Please design the housing for a cart's drives and controllers. A fitter works on them through a door in the cart's side, so that side must be open.

Datum: the housing's middle, at the level of its four rubber mounts, with x towards the door. The mounts have M6 studs at x -136 and 74, y ±247. Their studs go up through your floor into an 8 mm plate, 344 x 528 mm, which lies on it and carries everything, up to 90 mm high plus wiring. The space runs from x -190 to 188, y ±297, and 225 mm up.

Cables leave at both y ends through oblong grommets, 280 x 50 mm, centred 158 mm up, made for 1.5 mm sheet. A separate lid is held by M5 screws at x -120 and 60, y ±279.5. There is no fan, and the heat must get out. Dry workshop; 120 a year.

The plate is clamped straight to the mounts, so the box carries little more than itself. Sheet of 1.5 mm DC01 is enough, and it is what the grommets need. One laser-cut blank folds into a floor, a back and two ends, 360 x 540 x 200 mm outside. The corners stay open by the width of a bend, so nothing is welded.

The door side has only a 14 mm lip. It stiffens the floor's edge and keeps a dropped screw in the box, while hands and tools pass over it. The ends turn outwards at the top into 17 mm flanges, where clinched M5 nuts take the lid's screws.

Each end has the 280 x 50 mm cable opening. Below it are 21 upright slots, 5 x 50 mm, about 51 cm² at each end. Air comes in through them and leaves by the gap along the open side. The floor has 9 mm holes for the M6 studs, so the plate's own holes place it. The box is powder coated.

CAD program (CadQuery, mm):

```python
"""Electrical box."""

import cadquery as cq

FLOOR_GAP = 50
TUBE = 40
SILL_TOP = FLOOR_GAP + TUBE
BOX_W = 360
BOX_L = 540
BOX_H = 200
BOX_T = 1.5
BOX_FLANGE = 17
BOX_LIP = 14
MOUNT_X = (-136, 74)
MOUNT_Y = 247
MOUNT_H = 20
BOX_Z = SILL_TOP + MOUNT_H
ENTRY_W = 280
ENTRY_H = 50
ENTRY_R = 8
ENTRY_Z = 268
LID_SCREW_X = (-120, 60)
LID_SCREW_Y = 279.5
VENT_W, VENT_H, VENT_PITCH, VENT_COUNT, VENT_Z = 5, 50, 15, 21, 175
CLEAR = {3: 3.4, 4: 4.5, 5: 5.5, 6: 6.6, 8: 9, 10: 11, 12: 13.5, 16: 17.5}


def folded(path, thickness, radius):
    """The section of a folded sheet from the corners of its middle line."""
    points = [cq.Vector(*p) for p in path]
    ways = [(b - a).normalized() for a, b in zip(points, points[1:])]
    normals = [cq.Vector(-w.y, w.x) for w in ways]
    shifts = [(a + b) * (thickness / 2 / (1 + a.dot(b))) for a, b in zip([normals[0], *normals], [*normals, normals[-1]])]
    outline = [p + s for p, s in zip(points, shifts)] + [p - s for p, s in zip(points, shifts)][::-1]
    section = cq.Sketch().polygon([*outline, outline[0]])
    for point, shift, a, b in zip(points[1:], shifts[1:], ways, ways[1:]):
        inward = shift if a.cross(b).z > 0 else shift * -1
        for corner, r in ((point + inward, radius), (point - inward, radius + thickness)):
            section = section.reset().vertices(cq.selectors.NearestToPointSelector(corner.toTuple())).fillet(r)
    return section.reset()


MOUNTS, LID_SCREWS = ([(x, s * y) for x in xs for s in (-1, 1)] for xs, y in ((MOUNT_X, MOUNT_Y), (LID_SCREW_X, LID_SCREW_Y)))
BOX_PATH = [
    (-(BOX_W - BOX_T) / 2, BOX_H - 0.5),
    (-(BOX_W - BOX_T) / 2, BOX_T / 2),
    ((BOX_W - BOX_T) / 2, BOX_T / 2),
    ((BOX_W - BOX_T) / 2, BOX_LIP),
]
BOX_END_PATH = [
    (-(BOX_L / 2 + BOX_FLANGE), BOX_H - BOX_T / 2),
    (-(BOX_L - BOX_T) / 2, BOX_H - BOX_T / 2),
    (-(BOX_L - BOX_T) / 2, BOX_T / 2),
    ((BOX_L - BOX_T) / 2, BOX_T / 2),
    ((BOX_L - BOX_T) / 2, BOX_H - BOX_T / 2),
    (BOX_L / 2 + BOX_FLANGE, BOX_H - BOX_T / 2),
]
BOX_SIDE_L, BOX_END_W = BOX_L - 4 * BOX_T, BOX_W - 4 * BOX_T  # the corners stay open by one bend

sides = cq.Workplane("XZ").placeSketch(folded(BOX_PATH, BOX_T, BOX_T)).extrude(BOX_SIDE_L / 2, both=True)
ends = cq.Workplane("YZ").placeSketch(folded(BOX_END_PATH, BOX_T, BOX_T)).extrude(BOX_END_W / 2, both=True)

# cable entries and vents in both ends
entries = (
    cq.Workplane("XZ", origin=(0, 0, ENTRY_Z - BOX_Z))
    .rect(ENTRY_W, ENTRY_H)
    .extrude(BOX_L, both=True)
    .edges("|Y")
    .fillet(ENTRY_R)
)
vents = (
    cq.Workplane("XZ", origin=(0, 0, VENT_Z - BOX_Z))
    .rarray(VENT_PITCH, 1, VENT_COUNT, 1)
    .slot2D(VENT_H, VENT_W, 90)
    .extrude(BOX_L, both=True)
)

mount_holes = cq.Workplane("XY").pushPoints(MOUNTS).circle(CLEAR[8] / 2).extrude(BOX_T)
lid_holes = cq.Workplane("XY", origin=(0, 0, BOX_H - BOX_T)).pushPoints(LID_SCREWS).circle(6.4 / 2).extrude(BOX_T)

result = sides.union(ends).cut(entries).cut(vents).cut(mount_holes).cut(lid_holes)
```
